We need a belt that holds a pair of eyes on the front of a paper-cup butterfly. Yearly need: 30,000.

It goes down over the cup and over a rubber strap that runs up the cup's left and right sides. It must hold by itself, and a child must be able to take it off. Take the cup's axis and the eyes' height as datum. The strap's four outer edges lie 16° to either side of due left and due right. They are 33.8 mm from the axis at 10 mm below the datum, and 32.3 mm at 10 mm above it. Raised wing pads begin 10 mm above. The cup's wall is 28.2 mm from the axis at the datum.

The eyes come with a 5.6 mm shaft that ends in an 8.4 mm ball, cut flat 7.3 mm behind their back. They face forward and can be turned by hand. Other pieces, which have the same shaft but a whole ball, should find spare places round the belt, clear of the strap.

The strap's edges lean inward by about 4.5°, so a belt with a steeper cone wedges on them. This one is 66 mm inside at half height and narrows upward at 6.5°. Near its upper edge, 7.8 mm above the middle, it is 32.1 mm in radius where the strap's edges stand at 32.4 mm, and that is the grip.

It is injection moulded in 60 Shore A TPE, which lets an 8.4 mm ball through a 5 mm hole and closes on the 5.6 mm shaft. The band is 1.5 mm thick and swells outward to 2.9 mm at each hole. The inside is a plain cone but for five grooves that open downward, so one core forms it all.

Six holes sit 60° apart, starting at the front. The nearest are centred 30° from the middle of the strap, clear of its edges at 16°. Eight even holes would put two on the strap.

The five spare holes have to suit a whole ball. Held by its shaft, it reaches 7.3 mm in from the rubber, and the cup's wall is only 4.8 mm from the belt's inside, so behind a pad like the front one it would dent the cup or lift the belt by 2.5 mm. Each spare pad therefore stands 3.2 mm further out at its full thickness, with a groove behind it, 9 mm wide and 3.2 mm deep. That makes 8.0 mm of room and leaves the ball 0.7 mm. A blend between shaft and ball can take 0.3 mm of this, and the rest is for a belt that sits slightly oval on the strap.

The spare pads are 16 mm wide at the foot, where the front one is 12 mm, to keep at least 1.5 mm of rubber round the groove. The groove runs from 5 mm above the middle out through the lower edge, so that the core still draws. The band stays whole above it, where it grips, and the grooves end 21° from the middle of the strap, clear of its edges.

The part in CadQuery (millimetres):

```python
"""Small ring. Endless and round, about the z axis, with six like holes."""

import math
import cadquery as cq

HOLE_D = 5.0  # all six holes; the rubber lets a ball through and closes on its shaft
HOLE_LEAD = 0.3  # the lead-in at each hole's outer mouth
RING_T = 1.5
RING_EDGE = 0.4  # the radius of all edges but the grooves'
PAD_BASE = 12.0
PAD_TOP = 5.0
PAD_R = 4.0
BAND_PAD_H = 1.7
BELT_D = 66.0  # inside, at half height
BELT_W = 16.4
BELT_SLOPE = 6.5
BELT_PAD_H = 1.4
BELT_HOLES = 6
SPARE_OUT = 3.2  # the five spare pads stand so much further out than the front one, and a groove as deep takes a whole ball
SPARE_BASE = 16.0  # these pads are wider, to keep 1.5 of rubber round the groove
SPARE_TOP = 11.0
GROOVE_W = 9.0  # at half height
GROOVE_TOP = 5.0  # above half height; from here the groove runs out through the lower edge
BAND_PAD_T = RING_T + BAND_PAD_H
BELT_PAD_T = RING_T + BELT_PAD_H


def hole_pin(length=RING_T):
    """What forms one hole and its lead-in. The pad's outer face is at z = 0, and the pin runs on outward for length."""
    tip = -BAND_PAD_T - 1
    return (
        cq.Workplane("XZ")
        .polyline([(0, tip), (HOLE_D / 2, tip), (HOLE_D / 2, -HOLE_LEAD), (HOLE_D / 2 + 3 * HOLE_LEAD, 2 * HOLE_LEAD), (HOLE_D / 2 + 3 * HOLE_LEAD, length), (0, length)])
        .close()
        .revolve(360, (0, 0, 0), (0, 1, 0))
    )


def pad_outline(root, height, top=PAD_TOP, base=PAD_BASE):
    """The four corners of a pad, with x pointing out of the belt."""
    return [(root, -base / 2), (height, -top / 2), (height, top / 2), (root, base / 2)]


def belt_places(radius):
    """The small ring's six even places at that radius, x pointing out; the first is toward -y."""
    return [
        cq.Location((0, 0, 0), (0, 0, 1), -90 + i * 360 / BELT_HOLES) * cq.Location((radius, 0, 0))
        for i in range(BELT_HOLES)
    ]


def belt_holes():
    """Places on the small ring's pads, whose z points out along the holes."""
    front, *spares = belt_places(BELT_D / 2 + BELT_PAD_T)
    outward = cq.Location((0, 0, 0), (0, 1, 0), 90)
    return [place * outward for place in [front, *[spare * cq.Location((SPARE_OUT, 0, 0)) for spare in spares]]]


def belt_cone(outline):
    """What an outline at the small ring's half height encloses, narrowing upward."""
    spread = BELT_W / 2 * math.tan(math.radians(BELT_SLOPE))
    bottom = outline.offset2D(spread, "arc")[0].translate(cq.Vector(0, 0, -BELT_W / 2))
    return cq.Workplane("XY").add(bottom).toPending().extrude(BELT_W, taper=BELT_SLOPE)


def ball_groove():
    """What the core forms behind a spare pad, about the belt's inside, with x pointing out; it widens downward, so that the core draws."""
    bottom = GROOVE_TOP - BELT_W
    spread = -bottom * math.tan(math.radians(BELT_SLOPE))
    return (
        cq.Workplane("XY", origin=(0, 0, bottom))
        .rect(2 * (SPARE_OUT + spread), GROOVE_W + 2 * spread)
        .extrude(BELT_W, taper=BELT_SLOPE)
    )


def belt_outline():
    """The small ring's outside at half height, with its pads blended in."""
    radius = BELT_D / 2 + RING_T
    places = belt_places(radius)
    front = pad_outline(math.sqrt(radius**2 - (PAD_BASE / 2) ** 2) - radius, BELT_PAD_H)
    spare = pad_outline(math.sqrt(radius**2 - (SPARE_BASE / 2) ** 2) - radius, BELT_PAD_H + SPARE_OUT, SPARE_TOP, SPARE_BASE)
    pads = [
        [(place * cq.Location((x, y, 0))).toTuple()[0][:2] for x, y in corners]
        for place, corners in zip(places, [front] + [spare] * (BELT_HOLES - 1))
    ]
    half_step = cq.Location((0, 0, 0), (0, 0, 1), 180 / BELT_HOLES)

    outline = cq.Workplane("XY").moveTo(*pads[0][0])
    for i, pad in enumerate(pads):
        for corner in pad[1:]:
            outline = outline.lineTo(*corner)
        between = (half_step * places[i]).toTuple()[0][:2]
        outline = outline.threePointArc(between, pads[(i + 1) % BELT_HOLES][0])
    wire = outline.close().val()
    return wire.fillet2D(PAD_R, wire.Vertices())


def belt_blank():
    """The small ring before its holes."""
    outer = belt_cone(belt_outline())
    inner = belt_cone(cq.Wire.makeCircle(BELT_D / 2, cq.Vector(0, 0, 0), cq.Vector(0, 0, 1)))
    belt = outer.cut(inner).faces("|Z").edges().fillet(RING_EDGE)
    groove = ball_groove().val()
    _, *groove_places = belt_places(BELT_D / 2)
    for place in groove_places:
        belt = belt.cut(cq.Workplane(obj=groove.moved(place)))
    return belt


ring, pin = belt_blank(), hole_pin().val()
for hole in belt_holes():
    ring = ring.cut(cq.Workplane(obj=pin.moved(hole)))

result = ring
```
